This part joins a prosthetic hand's gear case to its wrist coupling. Datum: the case's top face and the motor axis; z toward the elbow, x toward the thumb.

- Case: 24 mm bore, four M3 threads at x ±10.5, y ±11.5. The case is 30 mm wide in y and reaches back to x −13.5.
- In the bore, a sprung gear stack must be held down at z −1.5 against 50 N.
- A 22 mm motor passes through the middle.
- Coupling: flange 45.5 mm across from z 3 to 6, with three M2.5 threads at radius 20.5, at −70°, 70° and 180°.
- A steel ring, 28.6 to 32.3 mm across, stands inside the coupling at z 3 and must sit flat.
- Six wires leave the case near x 16, y 0, and run on toward the elbow between the motor and the steel ring.
- The inner hand's rim snaps on a 48 mm seat, in a groove 1.4 mm wide and 0.5 mm deep.
- Load: 250 N pull, 40 mm off the axis. Sweat. 2,000 a year.

Nearly every interface is round and shares the motor's axis, so the plate is turned, then drilled and slotted. Aluminium 7075-T6 gives firm screw seats in a thin floor; anodising protects it from sweat.

- A spigot 23.96 mm across reaches 1.5 mm into the case. It centres the plate and holds the gear stack down.
- The floor is 3 mm thick. A 3 mm high rim round it centres the coupling's flange.
- The four M3 screws go in from above. Their heads are countersunk, because the steel ring stands across them.
- The three M2.5 screws go in from below, where they lie outside the case and can be reached.
- The inner hand's groove is cut into the solid floor, not into the 1.2 mm rim.
- The wires get a 14 × 7 mm slot.

The load's moment is 250 N × 40 mm = 10 Nm. Over the 21 mm screw spacing that is about 240 N a screw, plus 63 N of direct pull.

The part in CadQuery (millimetres):

```python
"""Base plate. Heights count from a plane 8 mm above the case's top face, so that face lies at z -8."""

from math import cos, dist, radians, sin
import cadquery as cq


def polar(radius, angle, centre=(0, 0)):
    return centre[0] + radius * cos(radians(angle)), centre[1] + radius * sin(radians(angle))


BASE_D, BASE_BOTTOM, BASE_FLOOR, BASE_TOP = 48, -8, -5, -2
CASE_SCREWS = [(x, y) for x in (-10.5, 10.5) for y in (-11.5, 11.5)]
STACK_R = 11.98
MOTOR_Z = -9.5
COUPLING_SCREWS = [polar(20.5, bearing) for bearing in (-70, 70, 180)]  # uneven, so that it fits one way
BASE_GROOVE = ((BASE_D / 2, -7), (BASE_D / 2 - 0.5, -7), (BASE_D / 2 - 0.5, -5.6), (BASE_D / 2, -5.6))  # takes the rim of the inner hand
BASE_PLATE = ((11.1, MOTOR_Z), (STACK_R, MOTOR_Z, 0.3), (STACK_R, BASE_BOTTOM), (BASE_D / 2, BASE_BOTTOM, 0.5), *BASE_GROOVE,
              (BASE_D / 2, BASE_TOP, 0.3), (22.8, BASE_TOP, 0.3), (22.8, BASE_FLOOR), (11.1, BASE_FLOOR, 0.3))
BASE_WAY, BASE_SLOT = (15.6, 0), (14, 7)


def chamfered(profile):
    """A half section's corners (radius, height); a third number breaks that corner."""
    corners = []
    for before, corner, after in zip((profile[-1], *profile), profile, (*profile[1:], profile[0])):
        for toward in (before, after) if len(corner) > 2 else ():
            corners.append(tuple(c + (t - c) * corner[2] / dist(corner[:2], toward[:2]) for c, t in zip(corner[:2], toward)))
        corners += [corner] * (len(corner) == 2)
    return corners


def level(z, way=1):
    """The plane at a height, looking up or (mirrored in y) down."""
    return cq.Workplane(cq.Plane((0, 0, z), (1, 0, 0), (0, 0, way)))


plate = (
    cq.Workplane("XZ")
    .polyline(chamfered(BASE_PLATE))
    .close()
    .revolve(360, (0, 0, 0), (0, 1, 0))
    .copyWorkplane(level(BASE_FLOOR))
    .pushPoints(CASE_SCREWS)
    .cskHole(3.2, 6.8, 90)
    .copyWorkplane(level(BASE_BOTTOM, -1))
    .pushPoints(COUPLING_SCREWS)
    .cskHole(2.7, 5.6, 90)
    .copyWorkplane(level(BASE_BOTTOM))
    .pushPoints([BASE_WAY])
    .slot2D(*BASE_SLOT, 90)
    .cutThruAll()
)

result = plate
```
